Design the pivot that joins a toy robot's arm to its torso and holds the arm where a child leaves it. Measure along the shoulder axis, outward positive, in mm.

The torso wall runs from -3.1 to -1.9 and has a 6.25 bore. It is split through the axis, so the pivot can be laid in before the torso closes. A soft O-ring, 6 bore and 1.2 cord, is available for friction and should be squeezed by a fifth.

The arm's root starts at 2.4. It is 4.8 wide, 4 thick and round-ended, with a 2 mm square eye on the axis. Opposite the arm it has a flat 2.1 from the axis, where a gate stub 2 wide and up to 0.5 high may stand. Outside the arm a shoulder cover has a matching square hole out to 9.2. The cover is hollow round the root, 10.2 across at its rim at 0 and 7.6 across at 7.6.

A 5 g toy hangs 22 from the axis. The safety pull is 67 N sideways at the same place. We build 400,000 a year.

Because the torso is split through the bore, a plain flanged journal can be trapped there without a fastener. The journal is 6 mm across. The 8.4 mm flange begins 0.96 mm behind the wall, which squeezes the 1.2 mm ring by a fifth. The toy needs only 0.05 N × 22 mm = 1.1 mN m of friction.

Outside, an 8 mm boss wraps 3.3 mm of the arm's root on three sides, with a groove for the gate stub. A stub 1.85 mm square runs on to 9 mm and keys arm and cover.

The piece is injection-moulded polycarbonate with 20% glass, which can be solvent-cemented to an ABS arm. It is pulled along its axis, with slides for the ring's groove and a 2 mm core hole to avoid sinks.

The safety pull decides the material: 67 × 22 = 1,470 N mm on a section modulus of 20.9 mm³ gives 70 MPa. ABS, at about 45 MPa, would hold to roughly 40 N only. The glass-filled polycarbonate, at about 100 MPa, holds to roughly 90 N in the same shape. The cemented joint has yet to be pulled at 67 N.

The model, in CadQuery:

```python
"""Shoulder peg, moulded in polycarbonate with 20% glass: ABS is too weak for the safety pull."""

import math

import cadquery as cq

WALL = 1.2
PLAY = 0.1
GATE_STUB = 0.5  # the most that a gate leaves standing
LEAD_IN = 0.3
SHOULDER_CORD = 1.2
RING_SET = 0.8
DRAFT = 1  # degrees
SHOULDER_FACE = -1.9
BOSS_D = 8
JOURNAL_D, PEG_FLANGE_D, PEG_BORE, PEG_SOCKET, STUB_W, STUB_END = 6, 8.4, 2, 3.3, 2, 9
ARM_IN = 2.4
ARM_W = 4.8
ARM_GATE, ARM_GATE_W = 2.1, 2  # a flat on its root for the gate


def socket_outline(z, spread):
    """The arm's round root with room for the stub of its gate, spread outwards by the draft."""
    r = ARM_W / 2 + spread
    w = ARM_GATE_W / 2 + PLAY + spread
    end = ARM_GATE + GATE_STUB + spread
    corner = math.asin(w / r)
    x = r * math.cos(corner)
    middle = (corner + math.pi / 2) / 2
    mx, my = r * math.cos(middle), r * math.sin(middle)
    return (
        cq.Workplane("XY", origin=(0, 0, z))
        .moveTo(BOSS_D, -r)
        .threePointArc((BOSS_D + r, 0), (BOSS_D, r))
        .lineTo(0, r)
        .threePointArc((-mx, my), (-x, w))
        .lineTo(-end, w)
        .lineTo(-end, -w)
        .lineTo(-x, -w)
        .threePointArc((-mx, -my), (0, -r))
        .close()
        .val()
    )


face, inner, top = SHOULDER_FACE + 0.01, SHOULDER_FACE - WALL - RING_SET * SHOULDER_CORD, ARM_IN + PEG_SOCKET
peg = (
    cq.Workplane("XZ")
    .polyline([
        (0, top), (0, ARM_IN - WALL), (PEG_BORE / 2 - 0.1, ARM_IN - WALL), (PEG_BORE / 2, inner - WALL), (PEG_FLANGE_D / 2, inner - WALL + 0.05),
        (PEG_FLANGE_D / 2, inner - 0.02), (JOURNAL_D / 2, inner), (JOURNAL_D / 2, face), (BOSS_D / 2, face + 0.03),
        (BOSS_D / 2 - PLAY, top),
    ])
    .close()
    .revolve(360, (0, 0, 0), (0, 1, 0))
    .edges()
    .filter(lambda e: e.geomType() == "CIRCLE" and e.radius() > JOURNAL_D / 2 + 0.1)
    .fillet(0.3)
)

# inside the shoulder cover, the boss wraps the arm's root on three sides
spread = PEG_SOCKET * math.tan(math.radians(0.6 * DRAFT))
socket = cq.Solid.makeLoft([socket_outline(ARM_IN, 0), socket_outline(top, spread)], True)

# a square stub leads arm and cover on
stub = (
    cq.Workplane("XY", origin=(0, 0, ARM_IN - 0.5))
    .box(STUB_W - 1.5 * PLAY, STUB_W - 1.5 * PLAY, STUB_END - ARM_IN + 0.5, centered=(True, True, False))
    .faces(">Z")
    .edges()
    .chamfer(LEAD_IN)
)

result = peg.cut(cq.Workplane(obj=socket)).union(stub)
```
